This housing stands over a suction pool cleaner's floor mouth and leads water at up to 0.3 bar suction, with 15 mm debris entering from both sides above a disc, up to a valve; 40,000 a year work in sunlit, chlorinated water. From the foot's centre at floor level (mm, x forward, z up), a soft pad's groove grips radius 58 at z 5.6 to 8 and its collar, radius 53.6 to 55.4, stands up to z 16.6 inside the disc, the loose disc (soft TPU, bore 112) tops out at z 16.2, two bars 46 x 16 x 8 lie along x at y ±40, z 12.4, and a 2.6 thick wing collar with a 62.7 wide opening slides in sideways, underside z 47.1, dropping 10.5 between x -37.5 and -52. A baffle 57 wide and 3 thick, curved at radius 91 about x -75, z 121, has 4 wide side catches at (x, z) (-38, 36) and (8, 79), and the valve housing, joined for good by cheeks 56 to 58 wide, takes over above z 84 and behind the line (-65, 84) to (-43, 30).

The housing joins six neighbours, so I make it one ASA moulding, which stands the sun and takes cement. The valve's boundary leans 22° from upright. I lean the throat almost the same, 22.7°, so that one straight slide forms it, while the mould's halves part on the middle plane and form everything outside.

The foot is a flange of 58 mm radius, wider than the disc's 112 mm bore, so the soft disc is stretched on over it and can't drop off. A second flange, 60 mm in radius, has its underside at z 16.9 and leaves the disc 0.7 mm above. Between them, low ribs grip each bar with 0.1 mm of squeeze.

Each side has a window 19 mm high, 41 mm wide at the bottom and 20 mm at the top, which passes 15 mm debris. Two fins leave a 3 mm slot for the collar and step down with it. Small through-holes take the baffle's catches, with bosses round the front pair. All fins thin outward by 0.6° a side for release.

The part in CadQuery (millimetres):

```python
"""Main body."""

import math
import cadquery as cq

RAKE = 45
FLAPPER_TIP = (-75, 0, 121)
FIN_DRAFT = 0.6
NOTCH_R = 4.2  # the flapper's tip rocks in it
UPPER_SEAT, LOWER_SEAT = 20, 23  # degrees from the tubes' direction
CHAMBER_WALL = 3
CORE_LEAN, FRONT_LEAN = 22.7, 23.4  # degrees from upright
HULL_TOP = 132
HULL_HALF = (32, 29)  # at the floor, at the top
THROAT_HALF = (29.2, 27.6)
NECK_R, NECK_WALL = 53.4, 2.4
FOOT_Z, FOOT_TOP, FOOT_R = 5.6, 8, 58  # the flange that the footpad grips, wider than the disc's hole
DISC_FLANGE_Z, DISC_FLANGE_R = 18.6, 60
FIN_T = 3
SEAM_Z = (30, 84.2)
FIN_ROWS = [(86, 29, 21, 34, -58, -99, 17), (73.5, 35, 26, 36, -54, -104, 12), (61.5, 41, 30, 37, -50, -91, 12)]
COLLAR_FIN_ROWS = [(4.3, 46, 33, 38, -40, -58, 27), (-1.7, 51, 33, 43, -36, -59, 27)]
GATE_FLAT = (51.8, 0, 46)
WINDOW = [(-13, 22), (28, 22), (21, 41), (1, 41)]  # one on each side: it takes the dirt that the wings gather
WINDOW_POSTS = (-20, 31)
WEIGHT_RIB_X = 24.8
BAFFLE_R, BAFFLE_T = 91, 3
BAFFLE_CATCHES = (-34, 29)
CATCH_W = 4
BODY_WEIGHT, BODY_WEIGHT_AT = (46, 16, 8), (40, 12.4)  # a length of 16 x 8 flat bar; its middle (y, z)
GRIP_RIBS, GRIP_RIB_T, GRIP = (-16, 0, 16), 2.2, 0.1
COLLAR_Z = 47.1
COLLAR_KNEE, COLLAR_TAIL, COLLAR_DROP = -37.5, -52, 10.5


def sin(degrees):
    return math.sin(math.radians(degrees))


def cos(degrees):
    return math.cos(math.radians(degrees))


def tan(degrees):
    return math.tan(math.radians(degrees))


def between(ends, share):
    return ends[0] + (ends[1] - ends[0]) * share


TUBES = cq.Plane(FLAPPER_TIP, (sin(RAKE), 0, cos(RAKE)), (-cos(RAKE), 0, sin(RAKE)))
TUBES_SIDE = cq.Plane(FLAPPER_TIP, (sin(RAKE), 0, cos(RAKE)), (0, -1, 0))


def outline(points):
    """A polygon; a third number rounds that corner."""
    corners = [cq.Vector(p[0], p[1], 0) for p in points]
    shape = cq.Sketch().face(cq.Wire.makePolygon(corners, close=True))
    for x, y, radius in [p for p in points if len(p) > 2]:
        shape = shape.vertices(cq.selectors.NearestToPointSelector((x, y, 0))).fillet(radius).reset()
    return shape


def both_sides(points):
    """The corners of an outline that is symmetric about x, from those at +y."""
    return [*points, *[(p[0], -p[1], *p[2:]) for p in reversed(points) if p[1]]]


def fin(plane, shape, thick=FIN_T):
    """A flat rib that thins toward both sides, for a mould that opens along y."""
    reach = 65
    edge = thick / 2 - reach * tan(FIN_DRAFT)
    across = cq.Plane(plane.origin, plane.yDir, plane.xDir)
    profile = outline(both_sides([(-reach, edge), (0, thick / 2), (reach, edge)]))
    return (
        cq.Workplane(plane).placeSketch(shape).extrude(thick, both=True)
        .intersect(cq.Workplane(across).placeSketch(profile).extrude(130, both=True))
    )


def chamber_side(grow):
    """The V of the valve chamber from the side: the notch and the two seats."""
    r, far = NOTCH_R + grow, 175
    upper = (r * cos(UPPER_SEAT), r * sin(UPPER_SEAT))
    lower = (-r * cos(LOWER_SEAT), r * sin(LOWER_SEAT))
    return (
        cq.Workplane(TUBES_SIDE)
        .moveTo(*lower)
        .threePointArc((0, r), upper)
        .lineTo(upper[0] + far * sin(UPPER_SEAT), upper[1] - far * cos(UPPER_SEAT))
        .lineTo(0, -far - 40)
        .lineTo(lower[0] - far * sin(LOWER_SEAT), lower[1] - far * cos(LOWER_SEAT))
        .close()
    )


def hull_plan(z, radius, halves, corner):
    """The body seen from above at height z: flat sides and a round front that leans back."""
    centre, half = -(z - FOOT_TOP) * tan(FRONT_LEAN), between(halves, z / HULL_TOP)
    front = centre + math.sqrt(radius ** 2 - half ** 2)
    wire = (
        cq.Workplane("XY", origin=(0, 0, z))
        .moveTo(front, -half)
        .threePointArc((centre + radius, 0), (front, half))
        .lineTo(-100, half)
        .lineTo(-100, -half)
        .close()
        .val()
    )
    plan = cq.Face.makeFromWires(wire)
    return plan.fillet2D(corner, [v for v in plan.Vertices() if v.X > -99]).outerWire()


def catch_angle(across):
    return math.degrees(math.asin(across / (BAFFLE_R + BAFFLE_T / 2)))


def catch_place(across):
    return (
        cq.Location(TUBES)
        * cq.Location((0, 0, 0), (0, 1, 0), -catch_angle(across))
        * cq.Location((0, 0, -BAFFLE_R - BAFFLE_T / 2))
    )


def on_lower_seat(down, behind):
    """A point from the side, so far down the lower seat and so far behind its face."""
    out = NOTCH_R + behind
    return -out * cos(LOWER_SEAT) - down * sin(LOWER_SEAT), out * sin(LOWER_SEAT) - down * cos(LOWER_SEAT)


def fin_plan(nose, corner, half, shoulder, tail, tail_half):
    return outline(both_sides([(nose + (nose - corner) * 0.35, 0, 38), (corner + 2, half, 9), (shoulder, half, 12), (tail, tail_half, 3)]))


def collar_fin(above, *plan):
    """The wings' collar lies between two of these, which step down with it at the rear."""
    return (
        cq.Workplane("XZ")
        .placeSketch(collar_side(above - FIN_T / 2, above + FIN_T / 2))
        .extrude(45, both=True, taper=FIN_DRAFT)
        .intersect(cq.Workplane("XY").placeSketch(fin_plan(*plan)).extrude(HULL_TOP))
    )


def hull():
    """The wedge of the valve chamber, running down into the neck, and its five fins."""
    wedge = cq.Solid.makeLoft([hull_plan(z, NECK_R, HULL_HALF, 6) for z in (FOOT_Z + 1, HULL_TOP)])
    body = (
        chamber_side(CHAMBER_WALL)
        .extrude(50, both=True, taper=FIN_DRAFT)
        .intersect(cq.Workplane(obj=wedge))
    )
    body = (
        body.edges()
        .filter(lambda e: abs(e.Center().y) > 27 and e.Center().z > 60 and e.Center().x < -20)
        .fillet(2)
    )
    for z, *plan in FIN_ROWS:
        body = body.union(fin(cq.Plane.XY((0, 0, z)), fin_plan(*plan)))
    for row in COLLAR_FIN_ROWS:
        body = body.union(collar_fin(*row))
    return body


def beyond_seam():
    """What lies above z 84.2, the top fin included, or above z 30 behind the lower seat's face belongs to the valve housing and is cut away."""
    low, high = (
        outline([(-60, z - 60 * tan(FIN_DRAFT)), (0, z), (60, z - 60 * tan(FIN_DRAFT)), (60, HULL_TOP), (-60, HULL_TOP)])
        for z in SEAM_Z
    )
    behind = outline([on_lower_seat(*p) for p in ((-20, 0), (110, 0), (110, 60), (-20, 60))])
    return (
        cq.Workplane(TUBES_SIDE).placeSketch(behind).extrude(55, both=True)
        .intersect(cq.Workplane("YZ").placeSketch(low).extrude(150, both=True))
        .union(cq.Workplane("YZ").placeSketch(high).extrude(120, both=True))
    )


def upright_rib(x, corners):
    return fin(cq.Plane((x, 0, 0), (0, 0, -1), (1, 0, 0)), outline(both_sides([(-z, half) for z, half in corners])), 2.8)


def grip_ribs():
    """Low ribs on all four sides of each pocket in the foot, between which the body weights are pressed."""
    (y, z), (length, width, thick) = BODY_WEIGHT_AT, BODY_WEIGHT

    def pair(plane, gap, end):
        side = [(gap / 2 + 1.6, end + 1), (gap / 2, end - 2)]
        return [fin(plane, outline(both_sides([(way * a, b) for a, b in side])), GRIP_RIB_T) for way in (1, -1)]

    ribs = pair(cq.Plane.XY((0, 0, z)), length - GRIP, y + width / 2 - 3)
    for x in GRIP_RIBS:
        ribs += pair(cq.Plane((x, 0, z), (0, 0, -1), (1, 0, 0)), thick - GRIP, y + width / 2)
    return ribs


def body_skin():
    body = hull()
    # the foot: a flange for the footpad, one above the disc, and ribs that make the weights' pockets
    body = body.union(fin(cq.Plane.XY((0, 0, FOOT_Z)), cq.Sketch().circle(FOOT_R), 2 * (FOOT_TOP - FOOT_Z)))
    body = body.union(fin(cq.Plane.XY((0, 0, DISC_FLANGE_Z)), cq.Sketch().circle(DISC_FLANGE_R), 3.4))
    half = math.sqrt(NECK_R ** 2 - (WEIGHT_RIB_X + 1.2) ** 2)
    for x in (-WEIGHT_RIB_X, WEIGHT_RIB_X):
        body = body.union(upright_rib(x, [(FOOT_Z + 1, half), (DISC_FLANGE_Z, half)]))
    for rib in grip_ribs():
        body = body.union(rib)
    rear_rib = outline([(-NECK_R, FOOT_Z + 1), (-35, FOOT_Z + 1), (-39, DISC_FLANGE_Z), (-NECK_R, DISC_FLANGE_Z)])
    body = body.union(cq.Workplane("XZ").placeSketch(rear_rib).extrude(1.2, both=True))
    for x in WINDOW_POSTS:
        body = body.union(upright_rib(x, [(DISC_FLANGE_Z, 42), (COLLAR_Z + COLLAR_FIN_ROWS[-1][0], 39)]))
    body = body.cut(cq.Workplane("XY", origin=(0, 0, FOOT_Z)).rect(300, 300).extrude(-50))
    # a flat on the lowest fin's nose takes the gate
    gate = cq.Plane(GATE_FLAT, (0, 1, 0), (cos(CORE_LEAN), 0, sin(CORE_LEAN)))
    body = body.cut(cq.Workplane(gate).rect(300, 300).extrude(100))
    # bosses round the front catches of the baffle
    for way in (1, -1):
        boss = cq.Solid.makeCone(4.2, 3.9, 5, cq.Vector(0, 27 * way, 0), cq.Vector(0, way, 0))
        body = body.union(cq.Workplane(obj=boss.moved(catch_place(BAFFLE_CATCHES[1]))))
    body = body.cut(beyond_seam())
    # a side window under each wing, and the holes that the baffle's catches snap into
    for way in (1, -1):
        window = outline([(*p, 2) for p in WINDOW])
        body = body.cut(cq.Workplane("XZ", origin=(0, -26 * way, 0)).placeSketch(window).extrude(7 * way))
    for across in BAFFLE_CATCHES:
        body = body.cut(
            cq.Workplane(cq.Plane(catch_place(across)))
            .pushPoints([(0, -30), (0, 30)])
            .box(CATCH_W + 1.8, 7, BAFFLE_T + 0.6)
        )
    return body


def throat():
    """The room inside the body, from its mouth up through its open top."""
    before = [(-20, 0), (180, 0), (180, -130), (-20, -130)]
    room = cq.Solid.makeLoft([hull_plan(z, NECK_R - NECK_WALL, THROAT_HALF, 3) for z in (0, SEAM_Z[1] + 2)])
    side = outline([on_lower_seat(down, behind) for down, behind in before])
    return cq.Workplane(obj=room).intersect(cq.Workplane(TUBES_SIDE).placeSketch(side).extrude(35, both=True))


def collar_side(low, high):
    """The collar from the side: level, then a step down toward the rear."""
    line = [(70, COLLAR_Z), (COLLAR_KNEE, COLLAR_Z), (COLLAR_TAIL, COLLAR_Z - COLLAR_DROP), (-75, COLLAR_Z - COLLAR_DROP)]
    return outline([*[(x, z + high) for x, z in line], *[(x, z + low) for x, z in reversed(line)]])


result = body_skin().cut(throat())
```
